Users of a bench instrument tear off its printed strip, 58 mm wide, by hand across this part, with a pull of up to 10 N and often with oily fingers. It sits on a printer ledge 58 mm wide, where two 2.2 mm screws stand 50 mm apart; measured back from the line through these screws and up from the ledge, the ledge runs from −4 to 6.5 mm, a hot print head with its heat sink lies from 11 to 13.4 mm, its top at −0.3 mm, and the paper rises at 13.4 mm. The lid's surface is at 7.5 mm, with a 64 mm wide slot there that begins 9 mm back, and nothing sharp may stand above it; 3,000 a year.

The tearing edge has to come close to the paper, yet its foot should stay off the hot heat sink. I laser-cut the bar from 0.4 mm stainless steel and bend it up by 75°. The flat foot ends 9.9 mm behind the screws, short of the heat sink, and the leg leans over to stop 1 mm from the paper. With a square bend at the same distance from the paper, the foot would lie 0.3 mm above the heat sink.

The edge ends 0.4 mm below the lid's surface. It is as wide as the paper and has 29 teeth on a 2 mm pitch, with notches 0.6 mm deep. Their tips are flat, mostly 0.8 mm wide, so they don't prick a finger.

A 10 N pull about 7 mm above the ledge gives 70 N·mm. Spread over the width, that is 70 / (58 × 0.4² / 6) = 45 MPa. A tear starts at one corner, though, and the stress there is to be tested.

The part in FreeCAD (millimetres):

```python
"""Tear bar. y runs back from 34 mm in front of the line through the screws, z up from the ledge."""

import math
import FreeCAD as App
import Part
from FreeCAD import Vector

SIDES = (-1, 1)


def sin(degrees):
    return math.sin(math.radians(degrees))


def cos(degrees):
    return math.cos(math.radians(degrees))


PRINTER_SCREWS, PRINTER_HOLE = [(side * 25, 34) for side in SIDES], 2.5
TEAR_W, TEAR_T, TEAR_BEND_Y, TEAR_LEGS, TEAR_ANGLE, TEAR_TEETH, TEAR_TIP = 58, 0.4, 43.9, (13.4, 6.6), 75, 29, 0.8
TEAR_EDGE = (
    App.Placement(Vector(0, TEAR_BEND_Y, 2 * TEAR_T), App.Rotation(Vector(1, 0, 0), TEAR_ANGLE))
    * App.Placement(Vector(0, TEAR_LEGS[1], -2 * TEAR_T), App.Rotation())
)


def bend_section(foot, leg, angle, r, t):
    """Sheet that lies on z = 0 toward -y, and turns up through angle at y = 0."""
    def on_bend(radius, a):
        return Vector(0, radius * sin(a), r + t - radius * cos(a))

    along = Vector(0, cos(angle) * leg, sin(angle) * leg)
    outer = [on_bend(r + t, a) for a in (0, angle / 2, angle)]
    inner = [on_bend(r, a) for a in (angle, angle / 2, 0)]
    foot_bottom, foot_top = Vector(0, -foot, 0), Vector(0, -foot, t)
    leg_outer, leg_inner = outer[2] + along, inner[0] + along
    return Part.Face(Part.Wire([
        Part.LineSegment(foot_bottom, outer[0]).toShape(),
        Part.Arc(*outer).toShape(),
        Part.LineSegment(outer[2], leg_outer).toShape(),
        Part.LineSegment(leg_outer, leg_inner).toShape(),
        Part.LineSegment(leg_inner, inner[0]).toShape(),
        Part.Arc(*inner).toShape(),
        Part.LineSegment(inner[2], foot_top).toShape(),
        Part.LineSegment(foot_top, foot_bottom).toShape(),
    ]))


def tear_notches():
    """The gaps between the tear bar's blunt teeth, along the x axis."""
    pitch = TEAR_W / TEAR_TEETH
    r = (pitch - TEAR_TIP) / 2
    z = -2 * TEAR_T
    notches = []
    for i in range(TEAR_TEETH - 1):
        x = (i - (TEAR_TEETH - 2) / 2) * pitch
        outline = Part.makePolygon([
            Vector(x + r, 0, z), Vector(x, r, z), Vector(x - r, 0, z), Vector(x, -r, z), Vector(x + r, 0, z),
        ])
        notches.append(Part.Face(outline).extrude(Vector(0, 0, 4 * TEAR_T)))
    return notches


section = bend_section(*TEAR_LEGS, TEAR_ANGLE, TEAR_T, TEAR_T)
section.translate(Vector(-TEAR_W / 2, TEAR_BEND_Y, 0))
bar = section.extrude(Vector(TEAR_W, 0, 0))
bar = bar.cut([notch.transformed(TEAR_EDGE.toMatrix()) for notch in tear_notches()])
for x, y in PRINTER_SCREWS:
    bar = bar.cut(Part.makeCylinder(PRINTER_HOLE / 2, TEAR_T, Vector(x, y, 0)))

result = bar
Part.show(result)
```
